We need a short link that steadies the upright behind a load port. The upright is a 30 mm wide bar on the outside of the cabinet's frame. Its edges are 207 and 237 mm from the port's centreline. The corner post is an 80 x 80 x 4 mm tube with its corners rounded to 10 mm, and its side face is at 365 mm. The link is welded to both, flush with the frame's outer face, so that the upright lies flat on it.

One link sits behind the port's top bolt, 1350 mm above the floor; another closes the frame at the top, where it ends at 2000 mm. Both should be the same piece.

The port's weight, a pod and an operator leaning on the table pull each upright outward with about 90 N at the bolt. The upright may give 0.1 mm there. Make 240 a year.

The link works as a cantilever from the post. From the post's face to the upright's middle at 222 mm, the lever is 143 mm.

Flat bar of 80 x 12 mm in mild steel S235 bends 90 x 143³ / (3 x 210 000 x 11 520) = 0.04 mm. At 8 mm thick it would bend 0.12 mm and miss the limit. The stress is only 90 x 143 / 1920 = 7 MPa.

The length is 365 - 207 = 158 mm, so the bar ends flush with the upright's far edge and backs its full 30 mm width. The 80 mm height gives long welds at both ends. At the post, the outer 10 mm of the bar's thickness faces the tube's rounded corner, and only 2 mm meets the flat. So the groove there is filled with weld over the full height, and a fillet runs along the bar's inner face.

It needs two saw cuts and no holes. It is symmetrical, so it can't be welded in the wrong way round.

CAD program (build123d, mm):

```python
"""Front tie. The origin is the middle of its length, on the outer face, at the lower edge; y points into the cabinet."""

from build123d import *

TUBE = 80
FRAME_X = 445
INNER_X = FRAME_X - TUBE
UPRIGHT_X = 222
UPRIGHT_W = 30
UPRIGHT_IN = UPRIGHT_X - UPRIGHT_W / 2
TIE_T = 12
CENTRE = [(0, 0)]


def about(width, middle=0):
    return middle - width / 2, middle + width / 2


def shifted(points, *origins):
    return [(u + du, v + dv) for du, dv in origins for u, v in points]


def pad(x, y, z, r=0, at=CENTRE, mode=Mode.ADD):
    """Extrudes a rectangle between the given limits, once at each point."""
    with BuildSketch(Plane.XY.offset(z[0])) as section:
        with Locations(*shifted(at, (sum(x) / 2, sum(y) / 2))):
            RectangleRounded(x[1] - x[0], y[1] - y[0], r) if r else Rectangle(x[1] - x[0], y[1] - y[0])
    extrude(section.sketch, z[1] - z[0], mode=mode)


length = INNER_X - UPRIGHT_IN

with BuildPart() as bar:
    pad(about(length), (0, TIE_T), (0, TUBE))

result = bar.part
```
